- Carries one outer vacuum cup at the end of a crossbar on a glass lifter's head. Datum: the joint with the crossbar, measured outward.
- The crossbar is 40 x 40 outside, and the front faces must be flush.
- A square stub, 35 x 35, bridges the joint and reaches 80 into this part. It has to become one piece with it.
- The cup's backing plate, 92 wide where it crosses the bar, sits on the front face, centred at 200.
- The cup's share of the load is 150 N.
- The head hangs almost 1.5 m from the boom's pivot, so weight counts. 800 a year.

The stub fixes the inside and the crossbar the outside: 40 x 40 tube with a 2 mm wall leaves 36 inside, 1 mm more than the stub, so it slides in without machining. The load asks for no more. At the joint, 150 N x 200 mm = 30 N m gives about 9 MPa, and the piece weighs only 0.6 kg.

It is S235, sawn to 260. The backing plate ends at 246, so its weld lies wholly on the bar.

Two 10 mm holes in the front wall, at 20 and 60 from the joint, are for plug welds to the stub. They lie well inside its 80 of engagement and 40 apart, so the stub cannot rock. With the stub drawn against the front wall, the weld has no gap to bridge. The holes are drilled in a jig, and the piece is painted once welded.

The part in build123d (millimetres):

```python
"""Bar extension. The origin lies in the middle of the tube: the joint is at x = -130, and the front faces +y."""

from collections import namedtuple
from build123d import *

Tube = namedtuple("Tube", "axis w h wall length")  # w lies along the next axis, h along the one after
Bore = namedtuple("Bore", "at along d depth kind", defaults=["drill"])  # kind: drill, ream, sink or tap
RIGHT = (1, 0, 0)
FRONT = (0, 1, 0)
BACK = (0, -1, 0)
UP = (0, 0, 1)
ON_FLOOR = (Align.CENTER, Align.CENTER, Align.MIN)
TUBE_CORNER = 5  # for all walls
RIVET_HEAD = 12
BAR = Tube("X", 40, 40, 2, 800)
BAR_END = 660
EXTENSION = Tube("X", BAR.w, BAR.h, BAR.wall, BAR_END - BAR.length / 2)
PLUG_D = 10
PLUGS_AT = (20, 60)
EXTENSION_BORES = [Bore((x - EXTENSION.length / 2, BAR.w / 2, 0), BACK, PLUG_D, BAR.wall) for x in PLUGS_AT]


def spot(point, way=UP, across=None):
    """A place whose z points that way."""
    return Plane(point, x_dir=across or (FRONT if way[0] else RIGHT), z_dir=way).location


def drill(bores):
    for hole in bores:
        with Locations(spot(hole.at, hole.along)):
            Cylinder(hole.d / 2, hole.depth, align=ON_FLOOR, mode=Mode.SUBTRACT)
            if hole.kind == "sink":
                Cone(RIVET_HEAD / 2, hole.d / 2, (RIVET_HEAD - hole.d) / 2, align=ON_FLOOR, mode=Mode.SUBTRACT)


def tube_section(tube):
    plane = {"X": Plane.YZ, "Y": Plane.ZX, "Z": Plane.XY}[tube.axis]
    with BuildSketch(plane) as section:
        RectangleRounded(tube.w, tube.h, TUBE_CORNER)
        if tube.wall >= TUBE_CORNER:
            Rectangle(tube.w - 2 * tube.wall, tube.h - 2 * tube.wall, mode=Mode.SUBTRACT)
        else:
            RectangleRounded(tube.w - 2 * tube.wall, tube.h - 2 * tube.wall, TUBE_CORNER - tube.wall, mode=Mode.SUBTRACT)
    return section.sketch


tube = EXTENSION
bores = EXTENSION_BORES

with BuildPart() as piece:
    extrude(tube_section(tube), amount=tube.length / 2, both=True)
    drill(bores)

result = piece.part
```
